- Holds up an insulating arm that carries a welding-current brush under a turntable.
- The arm's underside must lie 41 mm above a deck's top face.
- The arm is 64 mm wide and 12 thick, and is held from above by two M5 × 20 screws, 40 mm apart.
- The post stands against a vertical steel face that ends level with the deck's top.
- The brush's centre is 45 mm out from that face. Its spring pushes the arm down with up to 120 N.
- Spatter and dust.
- Needed: 80 a year.

The load is small: 120 N at 39 mm from the post's middle, or 4.7 N m. The screws set the thickness. Their M5 threads go into the top edge, and 12 mm of plate leaves 3.5 mm of steel on each side of them.

So the post is a plain laser-cut rectangle of S235, 62 wide and 51 high. It rises 41 mm above the deck and laps 10 mm down the steel face, enough for a weld. At 62 mm it is 1 mm narrower than the arm on each side, so the arm hides its edges.

The two threads are 12 mm deep. The screws use about 7 of that, after the arm and a spring washer, and can't bottom before they clamp.

CAD program (CadQuery, mm):

```python
"""Brush post, in front view: y points up, and the deck's top lies at y = 1050."""

import cadquery as cq

SIDES = (1, -1)  # right, left
PITCH = {4: 0.7, 5: 0.8, 6: 1, 8: 1.25, 10: 1.5, 12: 1.75, 14: 2, 16: 2}  # ISO metric coarse
CORE = {4: 3.3, 5: 4.2, 6: 5, 8: 6.8, 10: 8.5, 12: 10.2, 14: 12, 16: 14}  # tap drills
DECK_TOP = 1050
ARM_W = 64
ARM_T = 12
ARM_LOW = 1091
ARM_LAP = 10
ARM_BOLT_X = 20
ARM_TAP = 12


def tapped(size, depth):
    """A blind tapped hole that goes down from y = 0; the drill runs three pitches deeper."""
    r, deep = CORE[size] / 2, depth + 3 * PITCH[size]
    return (
        cq.Workplane("XY")
        .polyline([(0, 0), (0, -deep - 0.6 * r), (r, -deep), (r, -depth), (size / 2, -depth), (size / 2, 0)])
        .close()
        .revolve(360, (0, 0, 0), (0, 1, 0))
    )


POST_TAPS = [(s * ARM_BOLT_X, ARM_LOW, ARM_T / 2) for s in SIDES]

post = cq.Workplane("XY", origin=(0, DECK_TOP - ARM_LAP, 0)).box(
    ARM_W - 2, ARM_LOW - DECK_TOP + ARM_LAP, ARM_T, centered=(True, False, False)
)
for tap in POST_TAPS:
    post = post.cut(tapped(5, ARM_TAP).translate(tap))

result = post
```
